The push rod of an electric cylinder slides out of the barrel's front and has the drive screw inside it.

Datum: the rod's foot; up is outward.

- Foot: screws 23 mm deep into an aluminium carrier, M36 x 1.5.
- Head: a plug, M27 x 1.5 and 30 mm long, screws in; its collar seats on the head's face, 248 mm up.
- Outside: runs in a bronze bush with a 40.00 mm bore and through a wiper. At full stroke the bush begins 39 mm above the foot.
- Inside: a 20 mm screw with a plastic bush of 24.5 mm at its tip, spinning at 2,000 rpm.
- Both threads are tightened to 100 N m, and the rod must be held for that.
- Load: 6.4 kN push or pull, and 12 N m of twist.
- Dusty rooms. 300 a year.

A C45 tube leaves room for the screw and is strong enough. The weakest section is the relief behind the foot's thread, Ø33.8 around a Ø25 bore. It has 406 mm², so 6.4 kN gives 16 MPa.

The bore is reamed to 25 mm, because the screw's tip bush runs in it. Bore and foot thread are cut in one chucking and the outside is turned true to both, so the rod does not wobble as it slides. Outside it is ground to Ø39.9 and hard chromed against dust and the wiper. The 0.1 mm under the bush's bore leaves room for the chrome and a running film.

Two flats, 36 mm across and 12 mm long, take a spanner. They end 37 mm from the foot, 2 mm short of the bush at full stroke, so their edges stay off the bronze in normal running. The head's thread is cut 33 mm deep, 3 mm more than the plug, so the collar seats before the plug bottoms.

CAD program (FreeCAD, mm):

```python
"""Rod. Chromed tube, reamed for the tip bush; M36 x 1.5 outside at the foot and M27 x 1.5 inside at the head, both tightened to 100 Nm."""

import FreeCAD as App
import Part
from FreeCAD import Vector

LEAD_IN = 0.5
RELIEF_W, RELIEF_DEEP = 3, 1.1  # thread relief
FORK_L = 58
SHORTEST = 528
SPARE = 5
BARREL_Z = 138
BLOCK_SPIGOT = 6
NUT_FLANGE_T = 10
REAR_BUMPER = (52, 26, 12)
NUT_Z = BARREL_Z + BLOCK_SPIGOT + SPARE + REAR_BUMPER[2]
CARRIER_Z = NUT_Z + NUT_FLANGE_T
CARRIER_L = 62
ROD_D, ROD_PLAY, ROD_BORE, ROD_THREAD, ROD_THREAD_L = 40, 0.1, 25, 36, 23  # the play leaves room for the chrome
ROD_FLATS, ROD_FLATS_Z, ROD_FLATS_L = 36, ROD_THREAD_L + 2, 12  # for a spanner; they stay short of the bush
PLUG_D = 27
PLUG_TAP = 33
ROD_END_L = 12
ROD_Z = CARRIER_Z + CARRIER_L - ROD_THREAD_L
ROD_L = SHORTEST - FORK_L - ROD_END_L - ROD_Z


def half_section(*points):
    """A profile of (radius, z) to be turned about Z."""
    corners = [Vector(x, 0, z) for x, z in points]
    return Part.Face(Part.makePolygon(corners + corners[:1]))


SIDES = (1, -1)

r, b, t, p = (ROD_D - ROD_PLAY) / 2, ROD_BORE / 2, ROD_THREAD / 2, PLUG_D / 2
rod = half_section((b + 1, 0), (t - 1, 0), (t, 1), (t, ROD_THREAD_L - RELIEF_W), (t - RELIEF_DEEP, ROD_THREAD_L - RELIEF_W),
                   (t - RELIEF_DEEP, ROD_THREAD_L), (r, ROD_THREAD_L), (r, ROD_L - LEAD_IN), (r - LEAD_IN, ROD_L),
                   (p + LEAD_IN, ROD_L), (p, ROD_L - LEAD_IN), (p, ROD_L - PLUG_TAP), (b, ROD_L - PLUG_TAP),
                   (b, 1)).revolve(Vector(0, 0, 0), Vector(0, 0, 1), 360)
for s in SIDES:
    corner = Vector(-ROD_D / 2, s * (ROD_FLATS + ROD_D) / 2 - ROD_D / 2, ROD_FLATS_Z)
    rod = rod.cut(Part.makeBox(ROD_D, ROD_D, ROD_FLATS_L, corner))

result = rod
Part.show(result)
```
